The top of a palletiser's lifting mast needs a piece that closes it off, anchors its belts and carries its cable chain.

From the mast's axis, in mm:
- Mast: 150 square aluminium section with solid corners, M10 threads at ±61 both ways, hollow between.
- Belt clamp: lies on the +x face below you. Two M10 bolts at x 85, y ±20 draw it up. Pull: up to 3.9 kN downward.
- Chain post: its foot covers x -20 to 0, y 85 to 165, with two M6 screws from above at x -10, y 110 and 140. They reach 10 mm below the foot. Load about 100 N.
- The chain hangs from the post past your edge, from x 0 to 40.
- Two cables and a hose, up to 11 thick, drop into the mast.

We need 40 a year.

None of the three neighbours needs a step in height, so a single flat plate does the job, laser-cut from 6061 and then drilled and tapped.

The belt bolts pull only 10 mm outside the mast's face. That makes 39 N m at the edge, and a plate 15 mm thick and 150 wide stays below 10 MPa. The thickness also holds all 10 mm of the chain post's screws. The plate runs on to x 105, which gives the bolt heads a full seat.

For the chain post, an ear reaches out to y 165. It stops at x -1, so the chain hangs past it without rubbing, and the post overhangs by 1 mm. An 80 mm square opening with 20 mm corners lets cables and hose drop into the hollow. Four 11 mm holes take the corner screws.

The model, in build123d:

```python
"""Mast cap. Takes the belts' tension screws and the moving end of the energy chain."""

from build123d import *

Z = Vector(0, 0, 1)
SIDES = (-1, 1)
CLEAR = {4: 4.5, 5: 5.5, 6: 6.6, 8: 9, 10: 11, 12: 13, 16: 17.5, 18: 18.5, 20: 26}
CLAMP_T = 20
TENSION_SCREWS = 40
MAST = 150
MAST_SCREWS = 122  # across the solid corners
MAST_CAP_T = 15
Z_BELT_X = MAST / 2 + CLAMP_T
CHAIN_W = 80
CHAIN_H = 40
LIFT_CHAIN_X = 20
LIFT_CHAIN_Y = 125


def aim(point=(0, 0, 0), z=Z, x=None):
    """The place at a point whose own z, and x if given, lie along those ways."""
    return Location(Plane(origin=point, x_dir=x, z_dir=z))


def grid(dx, dy, at=(0, 0)):
    return [(at[0] + i * dx / 2, at[1] + j * dy / 2) for i in (SIDES if dx else (0,)) for j in (SIDES if dy else (0,))]


def level(spots, z):
    return [(x, y, z) for x, y in spots]


def about(width, middle=0):
    return middle - width / 2, middle + width / 2


def drilled(d, depth, spots, out=Z):
    """Holes into a face that looks along out."""
    with Locations(*[aim(p, out) for p in spots]):
        Cylinder(d / 2, depth, align=(Align.CENTER, Align.CENTER, Align.MAX), mode=Mode.SUBTRACT)


def outline(corners, radius=0, plane=Plane.XY):
    """A sketch through the corners, rounded if a radius is given."""
    area = sum(a[0] * b[1] - a[1] * b[0] for a, b in zip(corners, [*corners[1:], corners[0]]))
    with BuildSketch(plane) as sketch:
        Polygon(*(corners if area > 0 else corners[::-1]), align=None)
        if radius:
            fillet(sketch.vertices(), radius)
    return sketch.sketch


def panel(xs, ys, radius=0, plane=Plane.XY):
    return outline([(xs[0], ys[0]), (xs[1], ys[0]), (xs[1], ys[1]), (xs[0], ys[1])], radius, plane)


CHAIN_POST = (20, CHAIN_W, 70)  # holds the moving end of the mast's chain
CHAIN_POST_SCREWS = 30
MAST_ENDS = grid(MAST_SCREWS, MAST_SCREWS)
CAP_POST_X = LIFT_CHAIN_X - CHAIN_H / 2 - CHAIN_POST[0] / 2

half, ear_x, ear_y = MAST / 2, CAP_POST_X + CHAIN_POST[0] / 2 - 1, LIFT_CHAIN_Y + CHAIN_W / 2
with BuildPart() as cap:
    extrude(outline([(-half, -half), (Z_BELT_X + 10, -half), (Z_BELT_X + 10, half),
                     (ear_x, half), (ear_x, ear_y), (-half, ear_y)], 10), MAST_CAP_T)
    extrude(panel(about(80), about(80), 20), MAST_CAP_T, mode=Mode.SUBTRACT)
    drilled(CLEAR[10], MAST_CAP_T, level(MAST_ENDS + grid(0, TENSION_SCREWS, (Z_BELT_X - CLAMP_T / 2, 0)), MAST_CAP_T))
    drilled(6, MAST_CAP_T, level(grid(0, CHAIN_POST_SCREWS, (CAP_POST_X, LIFT_CHAIN_Y)), MAST_CAP_T))

result = cap.part
```
